The plate closes the rear of a robot joint's motor, holds the shaft's rear bearing and carries the brake. Two per arm, 800 a year.

Datum: the motor sleeve's end face, plus toward the motor. The sleeve is 110.05 mm inside and 121.9 outside, and can take threads. A 2.5 mm pin stands 2.4 mm out of it at radius 58, 180°. The whole motor slides into a 122 mm barrel.

The bearing's outer ring, 52 × 7 mm, lies from -2.6 to +4.4. It must slide, pushed by a wave washer (45 to 51.6 mm across, 2.4 high at work). The windings start at +2, between diameters 84.6 and 105. Their leads leave in a 6.4 mm sleeve at radius 48.5, 0°.

The brake bears at -6, with a 44.9 mm centring collar 0.9 long and four M3 screws on a 76 mm circle. It holds 4 N m. Every gram rides on the arm.

Bearing, brake and motor must share one axis, so I turn the plate from 6061 bar and let turned steps do all the centring. A spigot 110.02 mm across and 1 mm high enters the sleeve. The pin only sets the angle, so its hole is 2.6 mm and can't fight the spigot.

The bearing seat is 52.02 mm, which leaves its ring free to slide. It is 8.4 mm deep for washer and ring, and a collar of 58 mm carries it up inside the windings. Behind the washer 1 mm of floor remains, and the floor's 45 mm bore centres the brake.

The plate is 6 mm thick with 7 mm of thread for the brake's screws, which carry only 4/(4 × 0.038) = 26 N each. Between them and the rim I cut a ring pocket 4.5 mm deep, which leaves 2.5 mm and saves about 45 g. Four M3 screws on a 116 mm circle hold the plate, and a 7 mm hole passes the leads.

CAD program (build123d, mm):

```python
"""Large rear plate. The sleeve's end face, the brief's datum, lies at z = -37 here; plus z points toward the motor."""

import math
from build123d import *

class Sizes:
    """A named set of sizes."""

    def __init__(self, **sizes):
        self.__dict__.update(sizes)


LEAD_IN = 0.5
PLAY = 0.03  # a pilot is so much under its H7 bore
FLOAT = 0.02  # play round a bearing that slides in its seat
BEARING_FIT = 0.01
BOND = 0.05  # glue gap on a diameter
DOWN = (Align.CENTER, Align.CENTER, Align.MAX)
BALL_WIDTH, TAIL_BALL_WIDTH = 7, 4
BALL_Z = 1.5
CLIP = Sizes(z=BALL_Z + BALL_WIDTH, thick=0.8, wall=2, groove=0.9, deep=0.5)  # retaining ring in front of the front bearing's inner ring
SEAL_CONE = 30  # degrees: the shaft's nose opens the flange seal's lip (DIN 3760)
KEY_HOLE = 2.6  # in the rear plate: its spigot alone centres it, and the pin only clocks
STEP = 1  # height of the small pilots inside a cartridge


def cartridge(**given):
    """The sizes of one cartridge, with the stations along its axis."""
    s = Sizes(given=given, **given)
    s.kin = s  # the size whose motor and flange it takes
    s.hat_d = given.get("hat_d", s.split_d)  # bore of the flexspline's brim
    s.spoke_d = given.get("spoke_d", s.rim_bore)  # where the spokes end
    s.rim_pin_at = given.get("rim_pin_at", (s.rim_pcd / 2, 180))
    s.race_z = s.plate + s.brim
    s.spline_z = s.race_z + s.race
    s.flange_z = s.spline_z + s.spline
    s.sensor_z = s.flange_z + s.flange
    s.link_z = s.sensor_z + s.sensor
    s.stack_z = -1 - s.winding - s.stack
    s.sleeve_z = s.stack_z - s.winding - 2
    s.brake_z = s.sleeve_z - s.rear
    s.washer_z = s.brake_z + 1
    s.rear_ball_z = s.washer_z + s.washer.high
    s.reader_z = s.brake_z - s.brake_length
    s.ring_z = s.reader_z - 3.5
    s.tail_ball_z = s.reader_z - 0.5
    s.ring_top = s.tail_ball_z - 0.5
    s.tail_z = s.tail_ball_z + TAIL_BALL_WIDTH
    s.flats_z = s.brake_z - 0.5
    s.track_z = CLIP.z + CLIP.groove + s.land
    s.seal_z = s.track_z + 0.5
    s.wave_top = s.flange_z - STEP - 0.5
    s.wave_z = s.wave_top - s.spline
    s.cone_z = s.flange_z - STEP + s.seal_width
    s.nose_top = s.cone_z + round(s.cone / 2 / math.tan(math.radians(SEAL_CONE)) + 0.05, 1)
    s.tube_stop = s.nose_top + 0.5
    s.ring_seat = s.tube_seat - 0.8
    s.cap_pcd, s.cap_d = s.ball_d + 8, s.ball_d + 14
    s.ball_seat = (s.ball_d - BEARING_FIT) / 2
    s.rear_pcd = (s.stator_d + s.sleeve_d) / 2
    s.lead_r = (s.brake_d + s.stator_d) / 4
    return s


LARGE = cartridge(name="Large", gear=32, d=142, pcd=132, screw=5, plate=8, brim=4, race=24, split_d=116, teeth_d=81, spline=14, spline_d=110, spline_pcd=100,
                  flange=11, flange_d=113, hub_bore=31, hub_d=78, hub_pcd=64, hub_screw=6, hub_count=12, sensor=12, sensor_d=132, rim_bore=106, rim_pcd=119, rim_screw=6, rim_count=12, link=8,
                  spokes=12, spoke=3.5, spoke_root=2.75, spoke_start=15, gauge=2.5, mount_pin=(5, 12), hub_pin=(6, 12), hub_pin_r=25.5, rim_pin=(8, 12), jack=5, waist=(36, 16), pocket=4.5,
                  stator_d=110, stack=22, winding=6, gap_d=82, rotor_bore=68, sleeve_d=122, rear=6, rear_screw=3, journal=40, ball_d=52,
                  land=3.2, seal_d=47, wave=38, wave_flats=35.5, nose=35, cone=3, nose_seal_d=42, seal_width=4, brake_flats=37, tail=32,
                  shaft_bore=29, tube_d=26, tube_seat=25, tube_bore=22, brake_d=84, brake_length=18, brake_pcd=76, lip_d=156, lip_width=6, ring=12, outlet=7,
                  washer=Sizes(bore=45, thick=0.6, high=2.4, free=4.4))
MEDIUM = cartridge(name="Medium", gear=25, d=110, pcd=102, screw=4, plate=6, brim=3, race=20, split_d=90, teeth_d=64, spline=11, spline_d=86, spline_pcd=77,
                   flange=9, flange_d=88, hub_bore=28, hub_d=61, hub_pcd=49, hub_screw=5, hub_count=12, sensor=10, sensor_d=104, rim_bore=82, rim_pcd=93, rim_screw=5, rim_count=12, link=6,
                   spokes=8, spoke=2.5, spoke_root=2.75, spoke_start=22.5, gauge=2, mount_pin=(4, 12), hub_pin=(4, 10), hub_pin_r=19, rim_pin=(6, 12), jack=4, waist=(29, 12), pocket=3,
                   stator_d=80, stack=20, winding=5, gap_d=56, rotor_bore=40, sleeve_d=92, rear=6, rear_screw=3, journal=30, ball_d=42,
                   land=2.5, seal_d=37, wave=28, wave_flats=26, nose=25, cone=2.5, nose_seal_d=32, seal_width=4, brake_flats=27, tail=24,
                   shaft_bore=21, tube_d=19, tube_seat=18, tube_bore=15, brake_d=66, brake_length=18, brake_pcd=59, lip_d=122, lip_width=4, ring=10, outlet=6,
                   washer=Sizes(bore=35, thick=0.5, high=2, free=3.8))
SMALL = cartridge(name="Small", gear=20, d=90, pcd=84, screw=3, plate=4, brim=2, race=11, split_d=74, teeth_d=51, spline=6, spline_d=70, spline_pcd=62,
                  flange=7, flange_d=71, hub_bore=20, hub_d=42, hub_pcd=32, hub_screw=4, hub_count=8, sensor=8, sensor_d=70, rim_bore=54, rim_pcd=62, rim_screw=3, rim_count=8, link=5,
                  spokes=8, spoke=1.4, spoke_root=1.7, spoke_start=0, gauge=1.2, mount_pin=(3, 8), hub_pin=(3, 8), hub_pin_r=17, rim_pin=(4, 10), jack=3, waist=None, pocket=0,
                  stator_d=60, stack=10, winding=4, gap_d=41, rotor_bore=28, sleeve_d=70, rear=4, rear_screw=2.5, journal=20, ball_d=32,
                  land=1.5, seal_d=26, wave=18.5, wave_flats=17.3, nose=17, cone=2, nose_seal_d=23, seal_width=3, brake_flats=18.3, tail=18,
                  shaft_bore=14, tube_d=13, tube_seat=12, tube_bore=9.5, brake_d=49, brake_length=13, brake_pcd=43, lip_d=98, lip_width=2.5, ring=8, outlet=5,
                  washer=Sizes(bore=26.4, thick=0.4, high=1.6, free=3))
LONG = cartridge(**SMALL.given | dict(name="Long", d=110, pcd=104, race=15, split_d=94, hat_d=SMALL.split_d, spline=8.5, lip_d=MEDIUM.lip_d, lip_width=MEDIUM.lip_width,
                                      sensor=14, sensor_d=84, spoke=2, spoke_root=2.75, spoke_d=70, gauge=1.5, rim_screw=4, rim_pin=(4, 10), rim_pin_at=(38, 202.5), link=6))
LONG.kin = SMALL
LARGE.lengths = dict(mount=45, keeper=30, spline=30, hub=16, rim=20, rear=12, brake=25, reader=30)
MEDIUM.lengths = dict(mount=40, keeper=25, spline=25, hub=12, rim=16, rear=12, brake=25, reader=30)
SMALL.lengths = dict(mount=25, keeper=16, spline=16, hub=10, rim=12, rear=10, brake=16, reader=25)
LONG.lengths = SMALL.lengths | dict(mount=30, keeper=20, spline=20, hub=16, rim=16)
LARGE.rating = Sizes(motor=3.5, motor_peak=10, amps=15, rpm=2050, gear=281, gear_peak=433, tilt=580, brake=4, wire="AWG16", bearing=61808)
MEDIUM.rating = Sizes(motor=1.8, motor_peak=5, amps=12, rpm=3050, gear=140, gear_peak=204, tilt=258, brake=2, wire="AWG16", bearing=61806)
SMALL.rating = Sizes(motor=0.5, motor_peak=1.4, amps=4.5, rpm=3800, gear=34, gear_peak=57, tilt=93, brake=0.6, wire="AWG22", bearing=61804)
LONG.rating = Sizes(**vars(SMALL.rating) | dict(tilt=280))
LARGE.grams = dict(flexspline=235, circular=430, wave=370, outer=900, inner=925, stator=632, windings=265, rotor=248, balls=(33, 7), brake=430, disc=30, rings=(34, 9), reader=9, seals=(6, 4, 30))
MEDIUM.grams = dict(flexspline=118, circular=197, wave=185, outer=442, inner=434, stator=345, windings=130, rotor=165, balls=(26, 4), brake=255, disc=19, rings=(27, 6), reader=7, seals=(4, 3, 14))
SMALL.grams = dict(flexspline=55, circular=76, wave=67, outer=161, inner=164, stator=100, windings=48, rotor=46, balls=(18, 3), brake=97, disc=8, rings=(21, 4), reader=4, seals=(3, 2, 5))
LONG.grams = SMALL.grams | dict(flexspline=110, circular=108, wave=95, outer=278, inner=438)
POWER_DRIVE = Sizes(name="Large drive board", long=108, wide=48, corner=16, holes=[(-50, 13), (50, 13), (-36, 53), (36, 53)])
WRIST_DRIVE = Sizes(name="Small drive board", long=92, wide=39, corner=12, holes=[(-42, 24), (42, 13), (-32, 44), (14, 44)])
LARGE.board, MEDIUM.board, SMALL.board, LONG.board = POWER_DRIVE, POWER_DRIVE, WRIST_DRIVE, WRIST_DRIVE


def polar(r, angle):
    return r * math.cos(math.radians(angle)), r * math.sin(math.radians(angle))


def bolt_circle(pcd, count, start=0):
    return [polar(pcd / 2, start + 360 * k / count) for k in range(count)]


def chamfered(points):
    """An outline in which each corner (r, z, c) is broken by c."""
    out = []
    for before, (r, z, *c), after in zip(points[-1:] + points[:-1], points, points[1:] + points[:1]):
        for other in (before, after) if c else ():
            k = c[0] / math.dist(other[:2], (r, z))
            out.append((r + (other[0] - r) * k, z + (other[1] - z) * k))
        if not c:
            out.append((r, z))
    return out


def outline(points, plane):
    """A closed outline on a plane; a corner (x, y, r) is rounded by r."""
    with BuildSketch(plane) as shape:
        with BuildLine():
            Polyline(*[p[:2] for p in points], close=True)
        make_face()
        for x, y, *radius in points:
            if radius:
                fillet(shape.vertices().sort_by_distance((x, y, 0))[0], radius[0])
    return shape.sketch


def through_axis(plane):
    return Plane(plane.origin, x_dir=plane.x_dir, z_dir=-plane.y_dir)


def spin(points, plane=Plane.XY, mode=Mode.ADD):
    """Revolves the half section (r, z) about the plane's normal."""
    revolve(outline(points, through_axis(plane)), Axis(plane.origin, plane.z_dir), mode=mode)


def ring(outer_d, inner_d, z0, z1, plane=Plane.XY, mode=Mode.ADD):
    spin([(inner_d / 2, z0), (outer_d / 2, z0), (outer_d / 2, z1), (inner_d / 2, z1)], plane, mode)


def drilled(plane, points, d, depth):
    """Holes that go in against the plane's normal."""
    with Locations(plane), Locations(*points):
        Cylinder(d / 2, depth, align=DOWN, mode=Mode.SUBTRACT)


def level(z):
    return Plane.XY.offset(z)


rear_holes = lambda s: bolt_circle(s.rear_pcd, 4, 22.5)
brake_holes = lambda s: bolt_circle(s.brake_pcd, 4, -45)
rear_pocket = lambda s: (s.stator_d - 3, s.brake_pcd + 2 * s.rear_screw)
rear_pins = lambda s: [polar(s.rear_pcd / 2, 180)]


def rear_plate_profile(s):
    r, spigot, boss, top = s.sleeve_d / 2 - 0.25, (s.stator_d + BOND - PLAY) / 2, s.ball_d / 2 + 3, s.rear_ball_z + BALL_WIDTH - 1
    seat, bore = (s.ball_d + FLOAT) / 2, s.washer.bore / 2
    return chamfered([(bore, s.brake_z), (r, s.brake_z), (r, s.sleeve_z), (spigot, s.sleeve_z), (spigot, s.sleeve_z + STEP, 0.3), (boss, s.sleeve_z + STEP), (boss, top, 0.3),
                      (seat, top, LEAD_IN), (seat, s.washer_z), (bore, s.washer_z)])


s = LARGE

with BuildPart() as plate:
    spin(rear_plate_profile(s))
    top = level(s.sleeve_z + STEP)
    drilled(top, rear_holes(s), s.rear_screw + 0.2, s.rear + STEP)
    drilled(top, brake_holes(s), s.rear_screw, s.rear + STEP)
    drilled(top, rear_pins(s), KEY_HOLE, s.rear + STEP)
    drilled(top, [(s.lead_r, 0)], s.outlet, s.rear + STEP)
    if s is LARGE:
        ring(*rear_pocket(s), s.sleeve_z + STEP - s.pocket, s.sleeve_z + STEP, mode=Mode.SUBTRACT)

result = plate.part
```
